At the end of a rover's swinging leg, a joint has to carry a wheel's gearmotor. The tube leads forward from it. Quantity: two a year.

From the wheel axis and the leg's outer side face:

- Leg tube 40 × 35 mm, 2 mm wall, beginning 34 mm ahead. It has pairs of 5.5 mm holes 15 mm from its end, 10 mm above and below the centre line.
- The motor housing has a 52 mm square flange on the outer face, a pilot 46 mm in diameter and 5 mm long, and M4 threads at ±19.5 mm both ways.
- The motor, 40 mm in diameter, reaches 33 mm inward from that face.
- Its 6 mm lead leaves near its back, through a 12 mm square grommet. At the top of the swing, another leg comes close above and the chassis close beside the inner face.
- A 1.5 mm cover closes the back.
- Loads: 230 N at the tyre in a 3 g jolt, 90 mm outboard of the leg's middle; 22 Nm of motor torque.

The motor's back half needs room inside the joint, so the node is a shell: a 52 mm square block, 35 mm thick like the leg, with a 46 mm bore right through. The bore centres the housing's pilot and leaves 3 mm of wall at the flats. The motor ends 2 mm inside the inner face.

Four 4.5 mm holes let long M4 screws clamp cover, node and housing together. At 22 Nm, on a 27.6 mm radius, each carries 200 N of shear.

Above and inboard there is no room for the lead at the top of the swing, and the tube takes the front. It leaves at the rear, through a 12 × 12 mm notch open to the inner face. The grommet slides in and the cover shuts it in.

A spigot of 35.7 × 30.7 mm, 30 mm long, plugs into the tube and has two M5 threads. All of it is milled from both sides in 6061-T6.

The part in CadQuery (millimetres):

```python
"""Middle wheel node. Its lead leaves at the rear, as the bogie swings this node up close under the rocker and beside the chassis.

The origin is on the wheel axis, midway through the leg's thickness: the outer side face is at z = 17.5. x points forward along the tube, z outboard.
"""

import cadquery as cq

CLEAR = {2.9: 3.3, 3: 3.4, 4: 4.5, 4.2: 4.6, 5: 5.5, 6: 6.6, 8: 9}
LEAD_IN = 0.5
LEG_W = 35
LEG_H = 40
LEG_WALL = 2
NOTCH = 12  # square way for the motor's lead, open to the node's inner face
FLANGE_SCREW = 19.5
HOUSING_PILOT = 46
SPIGOT_W, SPIGOT_H, SPIGOT_L = LEG_W - 2 * LEG_WALL - 0.3, LEG_H - 2 * LEG_WALL - 0.3, 30  # 0.3 of play in the tube
LEG_SCREW_AT, LEG_SCREW_OFF = 15, 10
NODE_SIDE, NODE_R, NODE_REACH, CUTTER_R = 52, 7, 34, 7


def mirrored_profile(upper):
    """The upper points of a profile, followed by their mirror images below the x axis."""
    return upper + [(x, -y) for x, y in reversed(upper)]


def edges_at(x):
    """Picks the edges centred at x."""
    return lambda edge: abs(edge.Center().x - x) < 0.01


def spigot_step(reach, width):
    """What is milled off both sides of a spigot: a shoulder for the tube, and a lead-in."""
    tip = reach + SPIGOT_L
    upper = [(tip + 2, width), (reach, width), (reach, SPIGOT_W / 2), (tip - 1, SPIGOT_W / 2), (tip + 1, SPIGOT_W / 2 - 2)]
    return cq.Workplane("XZ").polyline(mirrored_profile(upper)).close().extrude(LEG_H, both=True)


half = NODE_SIDE / 2
tip = NODE_REACH + SPIGOT_L
node_corners = mirrored_profile([
    (-half, half),
    (half - 3, half),
    (NODE_REACH - 2.5, SPIGOT_H / 2),
    (tip - 1.5, SPIGOT_H / 2),
    (tip, SPIGOT_H / 2 - 1),
])

node = (
    cq.Workplane("XY")
    .polyline(node_corners)
    .close()
    .extrude(LEG_W / 2, both=True)
    .edges("|Z").filter(edges_at(-half)).fillet(NODE_R)
    .edges("|Z").filter(edges_at(half - 3)).fillet(3)
    .edges("|Z").filter(edges_at(NODE_REACH - 2.5)).fillet(CUTTER_R)
    .cut(spigot_step(NODE_REACH, LEG_W))
)

node = (
    node.faces(">Z")
    .workplane(origin=(0, 0, 0))
    .cskHole(HOUSING_PILOT, HOUSING_PILOT + 2 * LEAD_IN, 90)
    .rarray(2 * FLANGE_SCREW, 2 * FLANGE_SCREW, 2, 2)
    .hole(CLEAR[4])
    .pushPoints([(NODE_REACH + LEG_SCREW_AT, side * LEG_SCREW_OFF) for side in (1, -1)])
    .hole(5)
)

notch = (
    cq.Workplane("XY")
    .box(NODE_SIDE, NOTCH, NOTCH, centered=(False, True, False))
    .translate((-NODE_SIDE, 0, -LEG_W / 2))
)

result = node.cut(notch)
```
